- The cover of a racing quadcopter, which also holds its camera and video antenna. 600 a year.
- Datum: centre of the frame plate, z from the ground, nose toward -y. The plate's top is at z 4.65.
- Fixings: M3 screws up through the plate at (±6.5, -25.5); two posts with M3 threads at (±22, 22), tops at z 34.65.
- Camera: 14 x 14 mm, 11 mm long, M2 threads in its sides on an axis at y -27.5, z 21.5. The 10 mm lens reaches 15 mm forward. It tilts from 0 to 40 degrees up, and no further.
- Antenna socket at (0, 27.5): 6.35 mm thread, 9.5 mm hexagon flange 2 mm thick below. 20 N acts down on the antenna, 34 mm behind it.
- A 3 mm aerial tube must point aft, clear of metal.
- Boards 36 mm square fill the middle; their rear M3 screws, at (±15.25, 15.25), end at z 36.7. The boards need air.
- Propellers sweep 50.8 mm round (±63.6, ±63.6), below z 31.

Holding a camera, a socket and an aerial in one shell means undercuts on every side. At 600 a year a mould with slides won't pay, so I print it from PA12 powder, which needs no supports.

The deck is 2 mm thick and the walls about 2 mm. The antenna's 20 N acts 34 + 5.5 = 39.5 mm behind the posts. This 0.79 N m goes into a beam 4.5 mm deep under the deck, which joins both posts; two ribs carry it on to the hood. The socket's hexagon sits in a pocket, so it can't turn while its nut is tightened.

Cheeks 14.4 mm apart leave the camera 0.2 mm a side, which its screws draw in. The lens moves in a 13 mm slot, and ledges on the nose feet end its tilt. These feet have 4 mm holes for threaded inserts. The holes over the posts are 4.5 mm, for metal sleeves that take the screws' clamp. Each sleeve is 7 mm long with its flange, which is 0.5 mm thick and lies between post and beam.

The flanks are open for air. A lug aims the aerial tube aft and 30 degrees down.

CAD program (CadQuery, mm):

```python
"""Canopy."""

import math
import cadquery as cq

M2_CLEAR = 2.2
BUTTON_H = 1.65
PLATE_T = 3
PLATE_Z = BUTTON_H
TOP = PLATE_Z + PLATE_T
STACK = 30.5  # standard 30.5 mm M3 board pattern
POST = 22  # x and y of the two posts
NOSE_X, NOSE_Y = 6.5, -25.5
LEAD_IN = 0.3
POST_H = 30
WALL, DECK_H = 2, 35
DECK_Z = TOP + DECK_H
DECK_TOP = DECK_Z + WALL
LIMITER_D = 4.5
FLANGE_T = 0.5
BEAM_Z = TOP + POST_H + FLANGE_T
BEAM_Y, BEAM_BOSS_D, SCREW_ROOM = 12, 9, 4.5  # a beam under the deck joins the standoffs and the antenna's tongue
RIB_X, RIB_W, RIB_FROM, RIB_FULL = 8, 3.5, -7, 4  # two ribs lead the antenna's moment past the arrow into the hood
HOOD_BACK, HOOD_L = 14, 60
HOOD = [  # height; half width; y of the nose; length of the nose's ellipse
    (TOP, 13.7, -35, 10),
    (10, 14.4, -38.8, 13.5),
    (16, 15.1, -41.5, 17.5),
    (22, 16, -42.5, 20),
    (28, 16.8, -41, 21),
    (33, 17.2, -36.5, 21),
    (37, 17.2, -29, 19),
    (39.8, 16.8, -18, 14),
    (DECK_TOP, 15.5, -4, 6),
]
SIDE_ARCH = [(-22.5, 0), (-22.5, 25.5), (-17.5, 31.3), (0, 33), (HOOD_BACK, DECK_Z)]  # y, z of the flanks' lower edge
DECK = [  # half outline: x, y, corner radius
    (0, 38, 5.5), (11.8, 20.5, 1.2), (16, 32, 8), (18.5, 36.2, 0.6), (18.5, 28.3, 1.6),
    (27.3, 28.3, 0.5), (27.3, 16.5, 3), (20, 2.5, 2), (15, 1.5, 0), (0, 1.5, 0),
]
SHOULDER = [(4, 20.5, DECK_Z + 0.2, 41.4), (-1, 18.2, 37.5, 40.7), (-8, 16.7, 35, 38)]  # blend from deck to flank: y, x, z from and to
SHOULDER_IN = 15.4
ARROW_Y, ARROW = 4.5, [(0, 11.4), (7.4, 4.9), (5.2, 2.6), (2.2, 4.2)]
VENTS, VENTS_Y, VENTS_L = [(-10.5, 2.4), (-2.9, 1.8), (2.9, 1.8), (8.9, 2.4)], -14, 12
LENS_SLOT_W, LENS_SLOT_TOP, LENS_SILL = 13, -22.7, TOP + 2
CHEEK_T, CHEEK_PLAY, CHEEK_LEAD, KEY_HOLE = 2.5, 0.2, 0.8, 4.8  # the screws draw the cheeks in by their play
BOSS_D = 8
BOSS_H = 7
INSERT_D = 4
INSERT_HOLE = 6
SMA_FLANGE_AF, SMA_FLANGE_H, SMA_PLAY = 9.5, 2, 0.3  # the socket's hexagon lies in a pocket of the beam
STOP_W, STOP_L = 1.6, 3  # ledges that end the camera's tilt
CAMERA_W = 14
PIVOT_Y = -27.5
PIVOT_Z = 21.5
TILT_MAX = 40
CHEEK_X = CAMERA_W / 2 + CHEEK_PLAY
BOARD = 36
AERIAL_AT, AERIAL_DROP, LUG_ROOT = (-RIB_X - RIB_W / 2, 21, 27.5), 30, (21.8, 16.5)  # the receiver's aerial points aft and down from a lug of the canopy
AERIAL_D = 3
AERIAL_BORE = 2
LUG_D, LUG_BORE, LUG_L, LUG_FLOOR = 6.5, AERIAL_D + 0.2, 8, 2  # the tube is glued in
SMA_Y = 27.5
SMA_HOLE = 6.5


def polar(r, angle):
    return r * math.cos(math.radians(angle)), r * math.sin(math.radians(angle))


STACK_HOLES = [(x * STACK / 2, y * STACK / 2) for x in (-1, 1) for y in (-1, 1)]
REAR_POSTS = STACK_HOLES[1::2]


def finer(rows):
    """The rows with one more between each two, on a smooth curve: a loft through few sections bulges."""
    ends = [[3 * a - 3 * b + c for a, b, c in zip(*three)] for three in (rows[:3], rows[:-4:-1])]
    padded, out = [ends[0], *rows, ends[1]], [rows[0]]
    for k in range(len(rows) - 1):
        out += [tuple((9 * (b + c) - a - d) / 16 for a, b, c, d in zip(*padded[k:k + 4])), rows[k + 1]]
    return out


def hood(inset):
    """A loft through level sections, each with straight flanks and an elliptic nose; inset from the skin."""
    rows = finer(HOOD)
    sections = []
    for before, (z, half, nose, length), after in zip([rows[0], *rows], rows, [*rows[1:], rows[-1]]):
        slope = math.atan2(after[2] - before[2], after[0] - before[0]) if z < DECK_TOP else math.pi / 2
        half, nose, length = half - inset, nose + inset * math.cos(slope), length - inset / 2
        y, back = nose + length, nose + HOOD_L + inset
        level = z - inset * math.sin(slope) - (inset if z == TOP else 0)
        sections.append(
            cq.Workplane("XY", origin=(0, 0, level))
            .moveTo(half, y)
            .lineTo(half, back)
            .lineTo(-half, back)
            .lineTo(-half, y)
            .ellipseArc(half, length, 180, 360)
            .close()
            .val()
        )
    return cq.Workplane(obj=cq.Solid.makeLoft(sections))


def deck(z, height):
    corners = DECK[:-1] + [(-x, y, r) for x, y, r in DECK[-2:0:-1]]
    body = (
        cq.Workplane("XY", origin=(0, 0, z))
        .polyline([(x, y) for x, y, _ in corners[::-1]])
        .close()
        .extrude(height)
    )
    for x, y, r in corners:
        if r:
            corner = cq.selectors.NearestToPointSelector((x, y, z + height / 2))
            body = body.edges("|Z").edges(corner).fillet(r)
    return body


AERIAL = cq.Plane(AERIAL_AT, (1, 0, 0), (0, *polar(1, -AERIAL_DROP)))  # z runs along the tube


def tail_beam():
    """What lies under the deck: the beam with its bosses and ribs, the antenna socket's pocket and the aerial's lug."""
    depth, arrow_tip = DECK_Z - BEAM_Z, ARROW_Y + ARROW[0][1]
    beam = (
        cq.Workplane("XY", origin=(0, 0, BEAM_Z))
        .polyline([
            (POST - depth, BEAM_Y), (POST, POST - BEAM_BOSS_D / 2), (POST, POST + BEAM_BOSS_D / 2),
            (DECK[1][0], POST + BEAM_BOSS_D / 2), (0, HOOD_L), (0, BEAM_Y),
        ])
        .close()
        .extrude(depth)
        .moveTo(POST, POST)
        .circle(BEAM_BOSS_D / 2)
        .extrude(depth)
        .moveTo(*REAR_POSTS[1])
        .circle(SCREW_ROOM / 2)
        .cutBlind(depth)
        .mirror("YZ", union=True)
        .intersect(deck(BEAM_Z, depth))
    )
    # sloped behind the arrow, which stays open
    beam = beam.cut(
        cq.Workplane("YZ", origin=(-RIB_X, 0, 0))
        .polyline([(BEAM_Y, BEAM_Z), (arrow_tip + depth, BEAM_Z), (arrow_tip, DECK_Z), (BEAM_Y, DECK_Z)])
        .close()
        .extrude(2 * RIB_X)
    )
    for x in (RIB_X, -RIB_X - RIB_W):
        beam = beam.union(
            cq.Workplane("YZ", origin=(x, 0, 0))
            .polyline([
                (RIB_FROM, DECK_Z + WALL / 4), (RIB_FULL, BEAM_Z), (BEAM_Y, BEAM_Z), (BEAM_Y, DECK_Z + WALL / 4),
            ])
            .close()
            .extrude(RIB_W)
        )
    # the pocket is open aft
    socket = cq.Workplane("XY", origin=(0, SMA_Y, BEAM_Z))
    beam = beam.cut(
        socket.polygon(6, (SMA_FLANGE_AF + SMA_PLAY) / math.cos(math.radians(30))).extrude(SMA_FLANGE_H)
    ).cut(
        socket.box(2 * RIB_X, SMA_FLANGE_AF, SMA_FLANGE_H, centered=(True, False, False))
    )
    mouth, end = (AERIAL.toWorldCoords((0, 0, z)) for z in (0, LUG_L))
    beam = beam.union(
        cq.Workplane("YZ", origin=(-RIB_X - RIB_W, 0, 0))
        .polyline([(mouth.y, mouth.z), (end.y, end.z), *[(y, BEAM_Z) for y in LUG_ROOT]])
        .close()
        .extrude(RIB_W)
    )
    lead_in = cq.Solid.makeCone(
        LUG_BORE / 2, LUG_BORE / 2 + LEAD_IN, LEAD_IN,
        pnt=AERIAL.toWorldCoords((0, 0, LUG_L - LEAD_IN)), dir=AERIAL.zDir,
    )
    return (
        beam.union(cq.Workplane(AERIAL).circle(LUG_D / 2).extrude(LUG_L))
        .cut(cq.Workplane(AERIAL).workplane(offset=-LUG_L).circle(AERIAL_BORE / 2).extrude(2 * LUG_L))
        .cut(cq.Workplane(AERIAL).workplane(offset=LUG_FLOOR).circle(LUG_BORE / 2).extrude(LUG_L))
        .cut(cq.Workplane(obj=lead_in))
    )


stop_y, stop_z = PIVOT_Y - CAMERA_W / 2 * math.tan(math.radians(TILT_MAX / 2)), PIVOT_Z - CAMERA_W / 2
run, drop = polar(STOP_L, TILT_MAX)
cheek_corner = (CHEEK_X, SIDE_ARCH[0][0] - 25, TOP)
cheeks = (
    cq.Workplane("XY", origin=cheek_corner)
    .box(CHEEK_T, 25, DECK_H, centered=False)
    .edges("|Z and <X and >Y")
    .chamfer(CHEEK_LEAD)
    .union(cq.Workplane("XY", origin=cheek_corner).box(BOSS_D, 25, BOSS_H, centered=False))
    .mirror("YZ", union=True)
    .intersect(hood(WALL / 2))
)

canopy = hood(0).cut(hood(WALL))
# Open flanks over the stack
arch = (
    cq.Workplane("YZ", origin=(-BOARD, 0, 0))
    .polyline([*SIDE_ARCH[::-1], (2 * HOOD_L, 0), (2 * HOOD_L, DECK_TOP + 1), (HOOD_BACK, DECK_TOP + 1)])
    .close()
    .extrude(2 * BOARD)
    .edges("|X")
    .filter(lambda e: TOP < e.Center().z < DECK_Z - 1)
    .fillet(6)
)
canopy = canopy.cut(arch).union(cheeks).union(deck(DECK_Z, WALL)).union(tail_beam())
for side in (-1, 1):
    sections = []
    for y, x, low, high in SHOULDER:
        section = (
            cq.Workplane("XZ", origin=(side * (x + SHOULDER_IN) / 2, y, (low + high) / 2))
            .rect(x - SHOULDER_IN, high - low)
            .val()
        )
        sections.append(section.fillet2D(0.5, section.Vertices()))
    canopy = canopy.union(cq.Workplane(obj=cq.Solid.makeLoft(sections)))
# Lens slot
canopy = canopy.cut(
    cq.Workplane("XY", origin=(0, LENS_SLOT_TOP - 20, LENS_SILL)).slot2D(40, LENS_SLOT_W, 90).extrude(DECK_H)
)
# Feet for the nose screws, with the camera's stops on them
feet = cq.Workplane("XY", origin=(0, 0, TOP)).pushPoints([(-NOSE_X, NOSE_Y), (NOSE_X, NOSE_Y)])
canopy = canopy.union(feet.circle(BOSS_D / 2).extrude(BOSS_H))
for x in (-CAMERA_W / 2 - 1, CAMERA_W / 2 - STOP_W):
    canopy = canopy.union(
        cq.Workplane("YZ", origin=(x, 0, 0))
        .polyline([
            (stop_y, stop_z), (stop_y - STOP_L, stop_z), (stop_y - STOP_L, stop_z - 1), (stop_y, TOP + BOSS_H - 1),
            (stop_y + run, TOP + BOSS_H - 1), (stop_y + run, stop_z - drop),
        ])
        .close()
        .extrude(STOP_W + 1)
    )
canopy = canopy.cut(feet.circle(INSERT_D / 2).extrude(INSERT_HOLE))
# Vents, the arrow and the deck's holes
for x, width in VENTS:
    canopy = canopy.cut(
        cq.Workplane("XY", origin=(x, VENTS_Y, DECK_TOP))
        .rect(width, VENTS_L)
        .extrude(-7)
        .edges("|Z")
        .fillet(0.6)
    )
half = ARROW + [(x, -y) for x, y in ARROW[::-1]]
top = cq.Workplane("XY", origin=(0, 0, DECK_TOP))
canopy = (
    canopy.cut(
        top.polyline([(x, ARROW_Y + y) for x, y in half + [(-x, y) for x, y in half[-2:0:-1]]]).close().extrude(-7)
    )
    .cut(top.pushPoints([(-POST, POST), (POST, POST)]).circle(LIMITER_D / 2).extrude(-7))
    .cut(top.pushPoints([(0, SMA_Y)]).circle(SMA_HOLE / 2).extrude(-7))
)
# The camera's pivot, and the way in for its screws
for side in (-1, 1):
    canopy = canopy.cut(
        cq.Workplane("YZ", origin=(side * CHEEK_X, PIVOT_Y, PIVOT_Z)).circle(M2_CLEAR / 2).extrude(side * CHEEK_T)
    ).cut(
        cq.Workplane("YZ", origin=(side * (CHEEK_X + CHEEK_T), PIVOT_Y, PIVOT_Z))
        .circle(KEY_HOLE / 2)
        .extrude(side * 10)
    )

result = canopy
```
